A toy drone's camera needs a window over its lens, 200,000 a year. Styling wants a dark face with two equal circles side by side, though only one has a camera behind it. The picture must stay clear, and the inside of the pod should not show.

The seat is a recess with round ends, 15.0 mm wide, 9.7 mm high and 1.15 mm deep, in an ABS bezel. Measured from its centre, the live lens is 2.9 mm to the drone's left, behind a 3.6 mm hole. The front of the lens lies only 0.15 mm behind the seat's floor. A second hole, 2 mm across, is 2.9 mm to the right. The window is fixed for good and can be struck when the drone flies into furniture.

Clear sight and head-on bumps together point to polycarbonate, smoked to hide the inside. It is injection moulded and polished on both faces.

The plate is 14.9 × 9.6 mm, which leaves 0.05 mm all round in the seat, and it is glued in. At 1 mm thick its face lies 0.15 mm below the bezel. The back is flat, because the lens is so close behind it.

The mould's gate leaves a small mark. I put it on the back behind the dummy circle, where the 2 mm hole takes the mark and the camera never sees it.

Two raised rings, 7.2 mm outside and 0.2 mm high, draw the circles. They stand 5.8 mm apart and would cross, so one is cut back where they meet. A low disc marks the middle of each: 3.4 mm across at the live lens, 2 mm at the dummy.

The model, in OpenSCAD:

```openscad
// Lens cover. The origin is on the camera's tilt axis, 12.2 mm behind the bezel's face and 0.8 mm below the seat's centre; -y points forward, +x to the drone's left and +z up.

$fn = 96;
eps = 0.01;

POD_FACE = -12.2;
LENS_Z = 0.8;
GLASS_W = 14.9;
GLASS_H = 9.6;
GLASS_T = 1;
LENS_X = 2.9;
LENS_RING_D = 7.2;

face = POD_FACE + 0.15;

module stadium(y, w, h, t) {
    hull()
        for (side = [-1, 1])
            lens_pin(side * (w - h) / 2, y, y + t, h);
}

module lens_pin(x, y0, y1, d) {
    translate([x, y1, LENS_Z])
        rotate([90, 0, 0])
            cylinder(h = y1 - y0, d = d);
}

module ring(x) {
    difference() {
        lens_pin(x, face - 0.2, face + eps, LENS_RING_D);
        lens_pin(x, face - 1, face + 1, LENS_RING_D - 0.9);
    }
}

union() {
    stadium(face, GLASS_W, GLASS_H, GLASS_T);

    ring(LENS_X);
    difference() {
        ring(-LENS_X);
        lens_pin(LENS_X, face - 1, face + 1, LENS_RING_D - 0.4);
    }

    // the step round the live lens lies outside its view
    lens_pin(LENS_X, face - 0.15, face + eps, 3.4);
    lens_pin(-LENS_X, face - 0.15, face + eps, 2);
}
```
